This is the upper half of the cover that gives a robotic forearm its shape between a force sensor 67 mm across and the wrist of a hand, where the outline is an oval about 60 x 43 mm. From the sensor's plate along the forearm's axis, the hand starts at 69 mm, and a metal core offers M3 threads 9.5 mm above the axis in side flats, 23 mm out at 4 mm and 16 mm out at 64 mm; its round flange, 52.6 mm across, fills the first 8 mm, and the lower half meets this one 3 mm above the axis. Students press on it with up to 122 N, which must reach the sensor only through the core, and two are needed a year.

The shape runs from nearly round to a flat oval, so I print it in PA12 with a wall of 2.5 mm. It clears the sensor's plate by 0.5 mm and the hand by 0.4 mm. Touching the plate's edge would give the push a second path.

Four bosses inside reach in to the core's flats, 6.5 mm long at the sensor and 9.5 mm at the wrist. M3 screws clamp them sideways, so the four bosses share the student's push. The heads lie in recesses 6.2 mm wide, which don't bury them: on the screws' axes they stand about 0.9 mm proud at the sensor and 1.5 mm at the wrist.

The seam stands 0.15 mm back from its plane, which leaves a gap for printing error between the halves. A shallow furrow runs along the top, the rim at the sensor is scalloped by 3.5 mm, and a few small holes pierce the sides.

The model, in build123d:

```python
"""Upper shell.

X (u) lies along the forearm's axis with its zero at the elbow, so the sensor's plate is at -167 and the hand at -236.
Y runs across and Z (w) up, both from that axis.
"""

from collections import namedtuple
from functools import cache
from math import cos, radians, sin
from build123d import *

SENSOR_D = 67
SENSOR_FACE = -167
WRIST = -236
CORE_FLANGE_T, CORE_FLANGE_R, CORE_FLANGE_FLAT = 8, 26.3, 23
CORE_RIB_L = 10
CORE_RIB_FLAT = 16
SHELL_WALL, SHELL_SEAM, SHELL_SCREW_W = 2.5, 3, (9.5, -3.5)
SHELL_SEATS = [(SENSOR_FACE - CORE_FLANGE_T / 2, CORE_FLANGE_FLAT, 29.5), (WRIST + CORE_RIB_L / 2, CORE_RIB_FLAT, 25.5)]  # u, y of the core, y of the head
SHELL_HOLES = [(-181, 18, 2), (-225, 14, 2), (-229, 17, 1.5), (-175, 23.5, 3)]  # u, w, diameter
SHELL = [(SENSOR_FACE - 0.5, 33.5, 30.5, 0), (-178, 33, 29, 0), (-192, 32, 26, 3), (-212, 30.5, 22.5, 3.2), (WRIST + 0.4, 30, 21.5, 1)]
SCALLOP_R, SCALLOP_DEEP = 38, 3.5  # the upper half's rim is cut back from the sensor's plate
PITCH = {2: 0.4, 2.5: 0.45, 3: 0.5, 4: 0.7, 5: 0.8, 6: 1, 8: 1.25}
CLEAR = {2: 2.4, 2.5: 2.9, 3: 3.4, 4: 4.5, 5: 5.5, 6: 6.6, 8: 9}
ON_FLOOR = (Align.CENTER, Align.CENTER, Align.MIN)
SIDES = (-1, 1)
Bore = namedtuple("Bore", "kind at along d depth through")  # kind: drill, ream, tap, spot (flat floor) or sink


def drilled(at, along, d, depth, through=True):
    return Bore("drill", at, along, d, depth, through)


def counterbore(at, along, d, depth):
    return Bore("spot", at, along, d, depth, False)


def core_depth(hole):
    """How deep the drill goes under a blind thread or a blind reamed seat."""
    return hole.depth + (0 if hole.through else 2.5 * PITCH[hole.d] if hole.kind == "tap" else 1 if hole.kind == "ream" else 0)


def facing(at, way):
    """A place at a point, with its z along a direction."""
    return Location(Plane(at, z_dir=way))


def cut_holes(holes):
    """Cuts a hole table out of the part being built."""
    for hole in holes:
        with Locations(facing(hole.at, hole.along)):
            if hole.kind == "sink":
                Cone(hole.d / 2, 0, hole.depth, align=ON_FLOOR, mode=Mode.SUBTRACT)
            else:
                Cylinder(hole.d / 2, hole.depth, align=ON_FLOOR, mode=Mode.SUBTRACT)
            if core_depth(hole) > hole.depth:
                core = hole.d - (PITCH[hole.d] if hole.kind == "tap" else 0.2)
                Cylinder(core / 2, core_depth(hole), align=ON_FLOOR, mode=Mode.SUBTRACT)


def polar(r, angle):
    return r * cos(radians(angle)), r * sin(radians(angle))


def bolt_circle(d, count, start=0):
    return [polar(d / 2, start + 360 * k / count) for k in range(count)]


def block(x, y, z, mode=Mode.ADD):
    """A box between pairs of coordinates in the part being built."""
    with Locations((sum(x) / 2, sum(y) / 2, sum(z) / 2)):
        Box(abs(x[1] - x[0]), abs(y[1] - y[0]), abs(z[1] - z[0]), mode=mode)


def flowing(rows, count):
    """Rows at even steps along u, on curves that pass through the given ones without overshooting."""
    rates = [[(q - p) / (b[0] - a[0]) for p, q in zip(a, b)] for a, b in zip(rows, rows[1:])]
    slopes = [rates[0], *([2 * p * q / (p + q) if p * q > 0 else 0 for p, q in zip(a, b)] for a, b in zip(rates, rates[1:])), rates[-1]]
    result = []
    for i in range(count):
        u = rows[0][0] + (rows[-1][0] - rows[0][0]) * i / (count - 1)
        k = min(sum(u < row[0] for row in rows[1:]), len(rows) - 2)
        step = rows[k + 1][0] - rows[k][0]
        t = (u - rows[k][0]) / step
        result.append([(1 + 2 * t) * (1 - t) ** 2 * a + t * (1 - t) ** 2 * step * p + t * t * (3 - 2 * t) * b + t * t * (t - 1) * step * q
                       for a, b, p, q in zip(rows[k], rows[k + 1], slopes[k], slopes[k + 1])])
    return result


def loop(u, points):
    """A smooth closed outline across the arm at u, through (y, w) points."""
    return Wire([Edge.make_spline([Vector(u, y, w) for y, w in points], periodic=True, parameters=list(range(len(points) + 1)))])


def oval(u, y, w, a, b, furrow=0):
    return loop(u, [(y + dy * a, w + dw * b - furrow * (k == 6)) for k, (dy, dw) in enumerate(bolt_circle(2, 12, 270))])


@cache
def shell_body(wall=0):
    rows = [(u + (bool(wall) if k == 0 else -bool(wall) if k == len(SHELL) - 1 else 0), a - wall, b - wall, furrow) for k, (u, a, b, furrow) in enumerate(SHELL)]
    return Solid.make_loft([oval(u, 0, 0, *sizes) for u, *sizes in flowing(rows, 20)])


half = 1

w = SHELL_SCREW_W[half < 0]
with BuildPart() as room:
    add(shell_body(SHELL_WALL))
    for (u, flat, _), inward in zip(SHELL_SEATS, (-1, 1)):  # the screws' bosses stay
        for way in SIDES:
            block((u - 8 * inward, u + 4.5 * inward), (way * flat, way * SENSOR_D), (w - 4.5, w + 4.5), Mode.SUBTRACT)
with BuildPart() as shell:
    add(shell_body())
    add(room.part, mode=Mode.SUBTRACT)
    for way in SIDES:
        for u, flat, head in SHELL_SEATS:
            cut_holes([counterbore((u, way * head, w), (0, way, 0), 6.2, 10), drilled((u, way * head, w), (0, -way, 0), CLEAR[3], head - flat)])
        u, _, head = SHELL_SEATS[0]
        block((u, SENSOR_FACE), (way * head, way * SENSOR_D), (w - 3.1, w + 3.1), Mode.SUBTRACT)
        if half > 0:
            cut_holes([drilled((u, way * SENSOR_D, z), (0, -way, 0), d, SENSOR_D - 10) for u, z, d in SHELL_HOLES])
    if half > 0:
        with Locations((SHELL[0][0] - SCALLOP_DEEP + SCALLOP_R, 0, CORE_FLANGE_R / 2)):
            Cylinder(SCALLOP_R, CORE_FLANGE_R, align=ON_FLOOR, mode=Mode.SUBTRACT)
    block((WRIST, SENSOR_FACE), (-SENSOR_D, SENSOR_D), (SHELL_SEAM + half * 0.15, -half * SENSOR_D), Mode.SUBTRACT)

result = shell.part
```
